Design the flying body of a type D rebound hardness tester, which strikes at 2.05 m/s, runs dry in a 7 mm bore with about 0.05 mm of play, and must weigh 5.45 g complete, of which the parts it carries take 1.3 g. Measured back from the tip of its 3 mm carbide ball, it is caught at 3 mm by a lip with a 5 mm hole, holds a 4 x 4 mm magnet with its front face at 13.8, and ends at 21.5, where a 4.53 mm anchor plug, 3.6 mm long, is pressed in and a spring of 6.6 mm outside and 5.8 mm inside diameter pushes with 1.1 N. A coil reads the magnet through the bore, air must get past the body, and 3,000 a year are required.

The carried parts leave 5.45 - 1.3 = about 4.1 g for the body. In 304 stainless that is some 520 mm³, which this shape has. 304 is also non-magnetic, so it leaves the coil's signal alone. Since it would gall when running dry, the turned body is ground to 6.93 mm and hard chromed to 6.95.

In a 7 mm bore a full round would leave air a gap of only 0.025 mm each side, so two flats are milled 5.6 mm apart. They are still wider than the 5 mm hole, and the front shoulder catches on the lip.

The ball beds on a spherical seat, which spreads the blow. A thin lip, swaged 0.6 mm past the ball's middle, holds it and leaves 0.9 mm of ball showing.

The magnet drops into a 4.1 mm hole from the rear, and the anchor is pressed into 4.5 mm behind it. That press swells the wall, so the last 4 mm of the body are turned down to 6.7 mm and stay clear of the bore.

The part in FreeCAD (millimetres):

```python
"""Impact body. z = 0 is the shoulder that the support ring stops. The ball beds on a spherical seat; the lip is straight until it is in."""

import FreeCAD as App
import Part
from FreeCAD import Vector

RING_LIP = 1.5
EDGE = 0.3
BODY_D = 6.93
BODY_L = 18.5
BODY_FLATS = 5.6
BODY_EDGE = 0.15
BODY_TAIL_D, BODY_TAIL_L = 6.7, 4  # clear of the bore where the anchor swells it
BALL_D, BALL_NOSE_D, BALL_LIP, BALL_REACH = 3, 3.8, 0.6, 1.5  # past the contact face: enough for a hollow of R30
BALL_Z = BALL_D / 2 - RING_LIP - BALL_REACH
MAGNET_L = 4
MAGNET_Z = 10.8
MAGNET_HOLE_D = 4.1
PLUG_D = 4.5
PLUG_L = BODY_L - MAGNET_Z - MAGNET_L - 0.1
PLUG_SEAT_Z = BODY_L - PLUG_L - 0.5


def rod(d, z0, z1):
    return Part.makeCylinder(d / 2, z1 - z0, Vector(0, 0, z0))


def cone(d0, d1, z0, z1):
    return Part.makeCone(d0 / 2, d1 / 2, z1 - z0, Vector(0, 0, z0))


swaged = True

body = cone(BODY_D - 2 * BODY_EDGE, BODY_D, 0, BODY_EDGE).multiFuse([
    rod(BODY_D, BODY_EDGE, BODY_L - BODY_TAIL_L - EDGE),
    cone(BODY_D, BODY_TAIL_D, BODY_L - BODY_TAIL_L - EDGE, BODY_L - BODY_TAIL_L),
    rod(BODY_TAIL_D, BODY_L - BODY_TAIL_L, BODY_L),
]).removeSplitter()
flats = Part.makeBox(BODY_FLATS, 2 * BODY_D, 3 * BODY_L, Vector(-BODY_FLATS / 2, -BODY_D, -1.5 * BODY_L))
body = body.common(flats)  # air passes the flats
body = body.fuse(rod(BALL_NOSE_D, BALL_Z, 0))
if swaged:
    body = body.fuse(cone(BALL_NOSE_D - 0.2, BALL_NOSE_D, BALL_Z - BALL_LIP, BALL_Z))
else:
    body = body.fuse(rod(BALL_NOSE_D, BALL_Z - BALL_LIP, BALL_Z))
    body = body.cut(rod(BALL_D, BALL_Z - BALL_LIP, BALL_Z))
body = body.removeSplitter()
body = body.cut(Part.makeSphere(BALL_D / 2, Vector(0, 0, BALL_Z)))
body = body.cut(rod(MAGNET_HOLE_D, MAGNET_Z, BODY_L))
body = body.cut(rod(PLUG_D, PLUG_SEAT_Z, BODY_L))

result = body.removeSplitter()
Part.show(result)
```
